A 7 kg lamp drawer pulls out sideways on two telescopic slides, and each slide needs a stand on the unit's 4 mm base plate. Heights are from the plate's top, lengths from the slide's middle. The slide is 508 mm long and 35 high, with its axis at 99 mm; it fixes with M4 x 10 screws at 0 and ±225 mm through 1.2 mm steel. M4 x 12 screws come up through the base at ±218 mm. A sheet-metal air hood, 372 mm wide and 25.5 high, runs straight through under one of the slides, and cooling air must pass above it too. The frame leaves 534 mm of length and 120 of height. Fully out, the drawer's weight sits 533 mm from the middle. The two slides must end up parallel. 80 a year.

Think of a low bridge: a beam for the slide, two legs, and an arch for hood and air. Cut by laser from 10 mm 6061 plate, it is one flat piece with no joint to go out of square. The feet are then milled square to the face, because they decide how upright the slide stands.

It is 486 x 112 mm. The arch is 386 wide and 66 high, which clears the hood by 7 mm at each side and leaves 40 mm over it for air. The beam above is 46 mm deep, with three M4 threads through it at 99 mm.

The 50 mm legs take the base screws in the middle of the 10 mm edge, 8 mm engaged. With the drawer out, half its weight lifts the inner leg by 35 x (533 - 218)/436 = 25 N, little for one M4. These screws are tightened once the drawer is in, which sets the slides parallel. Anodised.

CAD program (CadQuery, mm):

```python
"""Tray runner."""

import cadquery as cq

BOTTOM = 50
BASE_T = 4
TRAY_W = 486
SLIDE_Z = 149
SLIDE_PITCH = (225, 200)
RUNNER_T, RUNNER_H, RUNNER_LEG, RUNNER_ARCH, RUNNER_ROUND = 10, 112, 50, 66, 10
PITCH = {2: 0.4, 3: 0.5, 4: 0.7, 5: 0.8, 8: 1.25}
SIDES = (1, -1)


def drill(screws, d, depth):
    """Holes under the screws, to a depth below their heads."""
    return (
        cq.Workplane("XZ", origin=(0, -BASE_T, 0))
        .pushPoints(screws)
        .circle(d / 2)
        .extrude(-depth)
    )


def tap(screws, m, length):
    """Blind threads for screws of that length, with the core hole running on."""
    thread = drill(screws, m, length + 1.5 * PITCH[m])
    core = drill(screws, m - PITCH[m], length + 3 * PITCH[m])
    return thread.union(core)


LEG_SCREW_PAIR = [(u * (TRAY_W - RUNNER_LEG) / 2, RUNNER_T / 2) for u in SIDES]
FIXED_RAIL_HOLES = [(k * SLIDE_PITCH[0], SLIDE_Z - BOTTOM) for k in (-1, 0, 1)]

# its arch passes the cooling air
arch = (
    cq.Workplane("XY")
    .rect(TRAY_W - 2 * RUNNER_LEG, 2 * RUNNER_ARCH)
    .extrude(RUNNER_T)
    .edges("|Z")
    .fillet(RUNNER_ROUND)
)
rail_holes = cq.Workplane("XY").pushPoints(FIXED_RAIL_HOLES).circle(4 / 2).extrude(RUNNER_T)

runner = (
    cq.Workplane("XY")
    .box(TRAY_W, RUNNER_H, RUNNER_T, centered=(True, False, False))
    .cut(arch)
    .cut(tap(LEG_SCREW_PAIR, 4, 12))
    .cut(rail_holes)
)

result = runner
```
